- A rocking arm that joins a robot's driven wheel to a castor, so that both stay on the floor.
- Datum: the wheel axle's centre, at the arm's mid-width.
- Axle: 16 mm with two flats 12 mm apart, clamped by a nut; 10 N m peak. The tyre carries 160 N, 53 mm outboard.
- Pivot: 11.96 mm pin, 64 mm ahead at axle height, fixed in the arm. The bush flanges beside it are 25.6 mm apart.
- Castor: M10 × 15 stem pointing up, 151 mm ahead, its seat at axle height. It carries 136 N up to 22 mm off the stem. In the 16 mm below its seat it sweeps a 52 mm radius.
- Stops: a 12 mm post 28 mm behind, with 28 mm rubber rings whose faces are 22.6 mm below and 27.4 mm above the axle. Travel: 3.6 degrees down, 6.2 up.
- An M6 screw with a 10.5 mm head passes vertically, 42 mm ahead.
- 4,000 a year, for either side.

Everything lies in one line, so the arm is a straight bar: aluminium 6061-T6, 25 mm wide, 32 mm high and 206 mm long, sawn and milled. Being symmetrical across its width, it fits either side. The 25 mm leaves 0.3 mm of play beside each bush flange.

The front is cut away to 16 mm thick, so that the castor seats at axle height and its stem has a full thread. The step stands 59 mm from the stem, clear of the 52 mm sweep. There the castor gives at most 136 × 81 = 11 N m, about 10 MPa.

The axle hole is broached with flats, which take the motor's torque. A set screw from above holds the pin.

The tail ends 42 mm behind the axle, over the whole rubber ring, and with the 32 mm height this gives the required angles. The post's hole is 19 mm: at 6.2 degrees its edges shift about 2.3 mm, so a 15 mm hole would jam. A 14 mm hole lets the M6 screw and driver through.

CAD program (FreeCAD, mm):

```python
"""Wheel carrier."""

import math

import FreeCAD as App
import Part
from FreeCAD import Vector

SPACERS, KEY_HOLE = [(s * x, y) for x, y in ((127, -42), (88, 144)) for s in (-1, 1)], 14  # x and y of the four spacers under the robot's deck, and the diameter of the hole that lets a driver up through this arm to the M6 screw of a front one
WHEEL_D = 140
AXLE = (0, WHEEL_D / 2)
CASTOR_H = 70
ARM_X, ARM, ARM_YS, ARM_STEP = SPACERS[1][0], (25, 32), (-164, 42), (-92, 3)  # wheel carrier: its bar, its ends, and y and radius of the step over the castor
FRONT_CASTOR = (ARM_X, -151)
PIVOT = (-64, AXLE[1])
PIVOT_BUSH = (12, 14, 7, 20)
STOP_POST_Y = 28
STOP_POST_WAY = 19
AXLE_THREAD = 16
AXLE_FLATS = 12
SIDES = (-1, 1)


def rod(d, start, end, end_d=None):
    """A cylinder, or a cone, between two points."""
    start = Vector(*start)
    way = Vector(*end) - start
    if end_d:
        return Part.makeCone(d / 2, end_d / 2, way.Length, start, way)
    return Part.makeCylinder(d / 2, way.Length, start, way)


LEAD_IN = 0.5


def axle_hole():
    r, y = AXLE_THREAD / 2 + 0.1, (AXLE_FLATS + 0.1) / 2
    z, x = math.sqrt(r**2 - y**2), -ARM[0] / 2
    a, b, c, d = Vector(x, -y, -z), Vector(x, y, -z), Vector(x, y, z), Vector(x, -y, z)
    wire = Part.Wire([
        Part.Arc(a, Vector(x, 0, -r), b).toShape(),
        Part.LineSegment(b, c).toShape(),
        Part.Arc(c, Vector(x, 0, r), d).toShape(),
        Part.LineSegment(d, a).toShape(),
    ])
    return Part.Face(wire).extrude(Vector(ARM[0], 0, 0))


def make_wheel_carrier():
    """A bar about the wheel's axle; the castor's stem screws into its nose."""
    (front, back), (step, radius), half = ARM_YS, ARM_STEP, ARM[1] / 2
    bore, seat = PIVOT_BUSH[0], CASTOR_H - AXLE[1]
    x = -ARM[0] / 2
    bend = radius * (1 - math.sqrt(0.5))
    arc = Part.Arc(
        Vector(x, step - radius, seat),
        Vector(x, step - bend, seat - bend),
        Vector(x, step, seat - radius),
    )
    sides = Part.makePolygon([
        Vector(x, step, seat - radius),
        Vector(x, step, -half),
        Vector(x, back, -half),
        Vector(x, back, half),
        Vector(x, front, half),
        Vector(x, front, seat),
        Vector(x, step - radius, seat),
    ])
    profile = Part.Face(Part.Wire([arc.toShape()] + sides.Edges))
    carrier = profile.extrude(Vector(ARM[0], 0, 0))
    carrier = carrier.cut(axle_hole())
    carrier = carrier.cut(rod(bore, (-ARM[0] / 2, PIVOT[0], 0), (ARM[0] / 2, PIVOT[0], 0)))
    for s in SIDES:
        carrier = carrier.cut(rod(bore + 2 * LEAD_IN, (s * ARM[0] / 2, PIVOT[0], 0), (s * (ARM[0] / 2 - LEAD_IN), PIVOT[0], 0), bore))
    for y, d in ((FRONT_CASTOR[1], 10), (SPACERS[0][1], KEY_HOLE), (STOP_POST_Y, STOP_POST_WAY)):
        carrier = carrier.cut(rod(d, (0, y, half), (0, y, -half)))
    carrier = carrier.cut(rod(6, (0, PIVOT[0], 0), (0, PIVOT[0], half)))  # M6, for the pin's set screw
    return carrier.removeSplitter()


result = make_wheel_carrier()
Part.show(result)
```
